- Holds a control board upright in the sealed front room of an underwater robot.
- Datum: x forward from the main axis, y left, z from the pool floor.
- Board: 108 × 70 mm, facing forward, centre at y 0, z 134, back face at x 106. Its holes lie on 98 × 60 mm.
- Four press-in standoffs, 4.2 mm across and 6 mm long, end at the board.
- Support: two bosses of the room's cover, tops at z 93 and 7 mm across, at x 115 and x 127 on the centre line, with cored holes for 3.5 mm screws driven from above.
- Behind: a round barrel wall, at x 98.4 on the centre line at z 169.
- Ahead of the board all room belongs to plugs and their leads, up to the front wall at x 138.
- Board and plugs: 0.1 kg, with knocks of 10 g.
- Dry air. 1,500 a year.

The plugs need the space in front, so the plate goes as far back as the barrel allows: x 100 to 102, with 1.5 mm left behind its upper edge at z 170. The 6 mm standoffs sit in the sheet and hold the board 4 mm clear of it.

Laser-cut 2 mm aluminium with a single bend needs no tool of its own. The upright's four 4.2 mm holes take the standoffs, which need 6 mm from a hole's centre to the sheet's edge. With the board's own outline that would be 5 mm, so the edge could bulge and the grip weaken. The upright is therefore 1 mm larger than the board all round, 110 × 72 mm.

The only support lies ahead, on the centre line. A 20 mm wide foot therefore runs forward under the board to x 133, with 3.9 mm holes over the two bosses. Its inner bend radius equals the sheet's thickness. With the upright's own 0.04 kg, a 10 g knock is 14 N at 41 mm above the foot. That gives 574 / 13.3 = 43 MPa in the bend, and the alloy, 5052-H32, yields at about 190 MPa. Sideways, the foot's 20 mm width doesn't help, as it rests only on the bosses, 7 mm across. There the same knock pulls with 574 / 3.5 = 164 N, or 82 N on each screw. A 3.5 mm screw holds that in plastic, but the board relies on both staying tight.

The model, in CadQuery:

```python
"""Board bracket."""

import cadquery as cq

CLEAR_D = 3.9
FLOOR_Z = 93
BRACKET_X, BRACKET_T, BRACKET_SCREWS = 100, 2, ((115, 0), (127, 0))
BOARD_W = 108
BOARD_H = 70
BOARD_Z = 134
BOARD_HOLES = (98, 60)

BRACKET_FOOT_W, BRACKET_FOOT_X, BRACKET_CORNER, STANDOFF_HOLE = 20, 133, 3, 4.2
BRACKET_LAP = 1  # the upright is larger than the board by this all round, so that the standoffs' holes lie 6 mm from its edges

t, x, z = BRACKET_T, BRACKET_X, FLOOR_Z
low = BOARD_Z - BOARD_H / 2 - BRACKET_LAP

upright = (
    cq.Workplane("YZ", origin=(x, 0, BOARD_Z))
    .rect(BOARD_W + 2 * BRACKET_LAP, BOARD_H + 2 * BRACKET_LAP)
    .extrude(t)
    .edges("|X")
    .fillet(BRACKET_CORNER)
)

foot = (
    cq.Workplane("XZ")
    .moveTo(x, low + 1)
    .lineTo(x, z + 2 * t)
    .tangentArcPoint((x + 2 * t, z), relative=False)
    .lineTo(BRACKET_FOOT_X, z)
    .lineTo(BRACKET_FOOT_X, z + t)
    .lineTo(x + 2 * t, z + t)
    .tangentArcPoint((x + t, z + 2 * t), relative=False)
    .lineTo(x + t, low + 1)
    .close()
    .extrude(BRACKET_FOOT_W / 2, both=True)
)

standoff_holes = (
    cq.Workplane("YZ", origin=(x - 1, 0, BOARD_Z))
    .rarray(*BOARD_HOLES, 2, 2)
    .circle(STANDOFF_HOLE / 2)
    .extrude(t + 2)
)

screw_holes = (
    cq.Workplane("XY", origin=(0, 0, z - 1))
    .pushPoints(BRACKET_SCREWS)
    .circle(CLEAR_D / 2)
    .extrude(t + 2)
)

result = upright.union(foot).cut(standoff_holes).cut(screw_holes)
```
